Design the outer ring of a servo motor's stator core, as a sheet of a 42 mm stack. It carries the flux from tooth to tooth and ties the core to the frame.

All radii in mm from the shaft's axis:
- Teeth: twelve, 30° apart, one at the top. They are 4.4 wide up to radius 24.8, then narrow to 2.4 at radius 25.8. The joint must close without a gap.
- Coils: already on the teeth, with flat outer ends at 24.75. The ring goes on over them, along the axis, and may be warmed to 180 °C for that.
- Frame: aluminium, 56 bore; it runs near 90 °C and must still grip.
- Key pin: 2 across, parallel to the top tooth and 3 to its left, with its tip 27.2 above the axis.
- Torque: 4.8 N m. Field: up to 500 Hz.
- Need: 1,680,000 sheets a year.

Two shrink fits settle this sheet, one on each side of it. It is stamped from 0.5 mm electrical steel, against eddy currents.

Inside, the notches sit 0.02 mm nearer the axis than the tooth ends, so all twelve joints close under pressure. Warmed by 160 K, the ring grows 24.8 × 12e-6 × 160 = 0.05 mm in radius and drops over the teeth with 0.03 to spare.

Outside it is 56.09 mm, 0.09 over the frame's bore. At 90 °C the aluminium outgrows the steel by about 0.04, and the rest still grips. A notch 2.1 mm wide takes the key pin.

The inside is twelve-sided, with a flat behind each coil, which leaves the coils their full length. At its corners the ring is 2.37 mm thick, and under the key pin's notch 27.1 − 24.8 = 2.3 mm. Each way round carries half the flux of a 4.4 mm tooth, which needs 2.2 mm, so that is enough.

CAD program (CadQuery, mm):

```python
"""Stator yoke lamination. Warmed to 180 C, the yoke drops over the teeth with 0.03 of play, and shrinks onto them while a mandrel holds the bore round."""

import cadquery as cq

GRIP = 0.04
SHRINK = 0.09
STATOR_D = 56
KEY_X = -3
KEY_TIP = 27.2
KEY_D = 2
TEETH = 12
SHEET = 0.5
TOOTH_W = 4.4
YOKE_R = 24.8
TOOTH_END_R = 25.8
TOOTH_END_W = 2.4


def tooth_end(back=0):
    """The wedge that seats in the yoke, drawn back toward the axis."""
    return [(YOKE_R - back, -TOOTH_W / 2), (TOOTH_END_R - back, -TOOTH_END_W / 2), (TOOTH_END_R - back, TOOTH_END_W / 2), (YOKE_R - back, TOOTH_W / 2)]


sheet = (
    cq.Workplane("XY")
    .circle((STATOR_D + SHRINK) / 2)
    .polygon(TEETH, 2 * YOKE_R, circumscribed=True)
    .extrude(SHEET)
)

seat = cq.Workplane("XY").polyline(tooth_end(GRIP / 2)).close().extrude(SHEET)
for i in range(TEETH):
    sheet = sheet.cut(seat.rotate((0, 0, 0), (0, 0, 1), i * 360 / TEETH))

# notch for the frame's key pin
notch = (
    cq.Workplane("XY")
    .center(KEY_X, KEY_TIP - 0.1)
    .box(KEY_D + 0.1, KEY_D, SHEET, centered=(True, False, False))
)
sheet = sheet.cut(notch)

result = sheet
```
